A front wheel of a small field robot is steered by this part, which turns on two short kingpins and carries the wheel's axle. Datum: where the wheel's axis crosses the kingpin axis.
- Kingpins: one 10 mm pin from above and one from below, each in a 6000 bearing (10 × 26 × 8). The bearings' outer faces lie 29 mm above and 27 mm below the datum.
- Axle: 15 mm, in two 6202 bearings (15 × 35 × 11) with outer faces 35 mm to each side. A 48 mm spacer, 20 mm outside, is clamped between their inner rings.
- Steering arm: an angle on the rear face, 22 mm behind the datum, with two M5 screws, 18 mm to each side and 17 mm above.
- The wheel's middle is 83 mm out. It carries 190 N, and 570 N in knocks.
- Mud and spray; 20 needed a year.

Four bearing seats on two crossing axes call for a solid block: 6061-T6, sawn and milled to 70 × 44 × 56 mm.

A knock puts 570 N × 83 mm = 47 N·m on the kingpins. Their bearings are 48 mm apart between centres, so each takes about 990 N. That is why they sit right at the top and bottom faces.

The wheel bearings' seats are 0.1 mm deeper than the bearings. The spacer, and not the housing, then sets their distance. A 25 mm bore between them clears the spacer. Each kingpin seat has a 20 mm relief, 1 mm deep, so the inner ring turns free, and at least 5.5 mm of metal remains between relief and axle bore.

All seats are 0.02 mm under the bearings' outside, for a press fit, with a lead-in. The 44 mm width leaves 4.5 mm beside the large seats. The two M5 threads are 14 mm deep and pass between the seats.

CAD program (FreeCAD, mm):

```python
"""Knuckle."""

import FreeCAD as App
import Part
from FreeCAD import Vector

WHEEL_D = 200
AXLE_Z = WHEEL_D / 2
CARRIER_L = 70
B6202 = (15, 35, 11)
B6000 = (10, 26, 8)
LEAD_IN, PRESS = 0.5, 0.02  # chamfer of bores and shaft ends; interference of the pressed bearing rings (N7)
SEAT_PLAY = 0.1
PLATE = 5
FLOOR_Z = 64
ROUND_POST_L = 64
FLOOR_TOP = FLOOR_Z + PLATE


def both(*points):
    """The points and their mirror images across the centre line."""
    return [(side * x, *rest) for x, *rest in points for side in (1, -1)]


KNUCKLE_W, KINGPIN_COLLAR = 44, 4
KNUCKLE_LOW, KNUCKLE_HIGH = FLOOR_TOP + KINGPIN_COLLAR - AXLE_Z, FLOOR_TOP + ROUND_POST_L - KINGPIN_COLLAR - AXLE_Z
ARM_SCREWS = both((18, 17))
UP = Vector(0, 0, 1)
DOWN = Vector(0, 0, -1)
RIGHT = Vector(1, 0, 0)
LEFT = Vector(-1, 0, 0)
FRONT = Vector(0, -1, 0)


def block(x, y, z):
    """A box between two values on each axis."""
    return Part.makeBox(abs(x[1] - x[0]), abs(y[1] - y[0]), abs(z[1] - z[0]), Vector(min(x), min(y), min(z)))


def about(size):
    return (-size / 2, size / 2)


def hole(shape, d, mouths, depth, way=DOWN):
    for p in mouths:
        shape = shape.cut(Part.makeCylinder(d / 2, depth, Vector(*p), way))
    return shape


def cone(shape, d, depth, mouths, way):
    for p in mouths:
        shape = shape.cut(Part.makeCone(d / 2, d / 2 - depth, depth, Vector(*p), way))
    return shape


def seat(shape, d, mouths, depth, way=DOWN):
    """A bored seat with its lead-in."""
    shape = hole(shape, d, mouths, depth, way)
    return cone(shape, d + 2 * LEAD_IN, LEAD_IN, mouths, way)


knuckle = block(about(CARRIER_L), about(KNUCKLE_W), (KNUCKLE_LOW, KNUCKLE_HIGH))
for end, way in ((CARRIER_L / 2, LEFT), (-CARRIER_L / 2, RIGHT)):
    knuckle = seat(knuckle, B6202[1] - PRESS, [(end, 0, 0)], B6202[2] + SEAT_PLAY, way)
knuckle = hole(knuckle, 25, [(CARRIER_L / 2, 0, 0)], CARRIER_L, LEFT)
for face, way in ((KNUCKLE_HIGH, DOWN), (KNUCKLE_LOW, UP)):  # kingpin bearings
    knuckle = seat(knuckle, B6000[1] - PRESS, [(0, 0, face)], B6000[2], way)
    knuckle = hole(knuckle, 20, [(0, 0, face)], B6000[2] + 1, way)
knuckle = hole(knuckle, 5, [(x, KNUCKLE_W / 2, z) for x, z in ARM_SCREWS], 14, FRONT)

result = knuckle.removeSplitter()
Part.show(result)
```
